The neck is the upper housing of a lamp's tilting head. It encloses the lampholder and carries the shade. The datum is where its vertical axis crosses the tilt axis.

- Two threaded pivot bosses sit on the tilt axis, one each side, with 9.7 mm shanks through the wall. Their saddles fit a cone of 24.5 mm outside radius at the datum, widening downward at 13.5 degrees to the axis.
- A strap inside is held by two M3 screws, square to the wall, 7.5 mm below the datum and at right angles to the tilt axis.
- The lampholder, 28 mm across, reaches from 11 mm above to 43 mm below. A cord grip 13 mm across stands over it, up to 36 mm.
- The cord enters at the top through a grommet for a 12 mm hole, with a 16 mm flange.
- The shade's shoulder, sloping 26 degrees, meets the neck at 33.7 mm radius, 31.5 mm below.
- Down to 13 mm below the datum it passes between fork legs 60 mm apart.
- A 60 W bulb heats it. Tilt load 0.3 N m. 3,000 a year.

This is a thin round shell that must be brazed and welded, so I use 0.8 mm DC01 steel, spun. The cap and the skirt are both wider than the waist between them, so the mandrel must split to come out.

The ball cap is 55.6 mm across, about 2 mm clear of each fork leg, and its ceiling is 7 mm above the cord grip. Below a small bead at the waist, the wall follows the cone that the pivot saddles need. It then steps out to a skirt of 33.7 mm inside radius, which stands on the shade's shoulder for welding.

The side holes are drilled after spinning, so they stay round and in line: 10 mm for the pivot shanks and 3.5 mm for the strap screws. The top has a 12 mm hole for the grommet. Eight drilled 5 mm vents ring it and let the bulb's heat out at the highest point. They clear the grommet's flange by 1 mm.

CAD program (FreeCAD, mm):

```python
"""Neck."""

import FreeCAD as App
import Part
from FreeCAD import Vector
from math import cos, radians, sin, tan

SHEET = 0.8
SPIN_R = 1.6
PLATE = 3
YOKE_GAP = 60
CAP_Z, CAP_R, CAP_ROUND, BELLY_Z, BELLY_ROUND = 43, 27, 15, 21, 20
WAIST_R, WAIST_Z, WAIST_BEAD, WAIST_BEAD_H, CONE_ANGLE, CONE_Z = 21.3, 10, 1.4, 5, 13.5, -25.5
SKIRT_R, SKIRT_STEP_Z, SKIRT_Z = 33.7, -27, -31.5
PIVOT_SEAT_D = 10
STRAP_SCREW_Z = -7.5
STRAP_SCREW_HOLE = 3.5
VENTS, VENT_D, VENT_R = 8, 5, 11.5  # in the neck's top
GROMMET_HOLE = 12

ORIGIN = Vector(0, 0, 0)
AXIS = Vector(0, 0, 1)


def cone_r(z):
    """The inside radius of the neck's cone."""
    return WAIST_R + (WAIST_Z - z) * tan(radians(CONE_ANGLE))


def neck_profile(sheet):
    """Ball cap, a small bead at the waist, cone and skirt.

    The ends of the profile's lines, moved out by sheet; arcs join the lines,
    each through a middle point between its ends.
    """
    concave = SPIN_R + SHEET
    corners = [(CAP_R, CAP_Z, CAP_ROUND), (CAP_R, BELLY_Z, BELLY_ROUND), (WAIST_R, WAIST_Z + WAIST_BEAD_H / 2, concave), (WAIST_R + WAIST_BEAD, WAIST_Z, SPIN_R),
               *[(cone_r(z), z, concave) for z in (WAIST_Z - WAIST_BEAD_H / 2, CONE_Z)], (SKIRT_R, SKIRT_STEP_Z, SPIN_R)]
    points = [Vector(r, 0, z) for r, z in [(GROMMET_HOLE / 2, CAP_Z), *[c[:2] for c in corners], (SKIRT_R, SKIRT_Z)]]
    directions = [(b - a).normalize() for a, b in zip(points, points[1:])]
    outward = [Vector(-d.z, 0, d.x) for d in directions]

    ends = [points[0] + outward[0] * sheet]
    for i, (_, _, radius) in enumerate(corners):
        before, after = directions[i], directions[i + 1]
        half_turn = before.getAngle(after) / 2
        setback = radius * tan(half_turn)
        to_centre = (after - before).normalize()
        middle = points[i + 1] + to_centre * (radius / cos(half_turn) - radius)
        ends.append(points[i + 1] - before * setback + outward[i] * sheet)
        ends.append(middle + (outward[i] + outward[i + 1]).normalize() * sheet)
        ends.append(points[i + 1] + after * setback + outward[i + 1] * sheet)
    ends.append(points[-1] + outward[-1] * sheet)
    return ends


def line(start, end):
    return Part.LineSegment(start, end).toShape()


def draw(ends):
    """Lines with tangent arcs between them."""
    edges = []
    start = ends[0]
    for arc_start, arc_middle, arc_end in zip(ends[1:-1:3], ends[2:-1:3], ends[3:-1:3]):
        edges.append(line(start, arc_start))
        edges.append(Part.Arc(arc_start, arc_middle, arc_end).toShape())
        start = arc_end
    edges.append(line(start, ends[-1]))
    return edges


def spun(sheet):
    inside = neck_profile(0)
    outside = neck_profile(sheet)[::-1]
    edges = draw(inside) + [line(inside[-1], outside[0])] + draw(outside) + [line(outside[-1], inside[0])]
    return Part.Face(Part.Wire(edges)).revolve(ORIGIN, AXIS, 360)


pivot_seats = Part.makeCylinder(PIVOT_SEAT_D / 2, YOKE_GAP, Vector(0, -YOKE_GAP / 2, 0), Vector(0, 1, 0))

strap_seat = Vector(cone_r(STRAP_SCREW_Z), 0, STRAP_SCREW_Z)
strap_normal = Vector(cos(radians(CONE_ANGLE)), 0, sin(radians(CONE_ANGLE)))
strap_hole = Part.makeCylinder(STRAP_SCREW_HOLE / 2, 2 * PLATE, strap_seat - strap_normal * PLATE, strap_normal)

vent = Part.makeCylinder(VENT_D / 2, 4 * SHEET, Vector(VENT_R, 0, CAP_Z - 2 * SHEET))
vents = [vent.rotated(ORIGIN, AXIS, i * 360 / VENTS) for i in range(VENTS)]

neck = spun(SHEET)
for hole in [pivot_seats, strap_hole, strap_hole.rotated(ORIGIN, AXIS, 180), *vents]:
    neck = neck.cut(hole)

result = neck
Part.show(result)
```
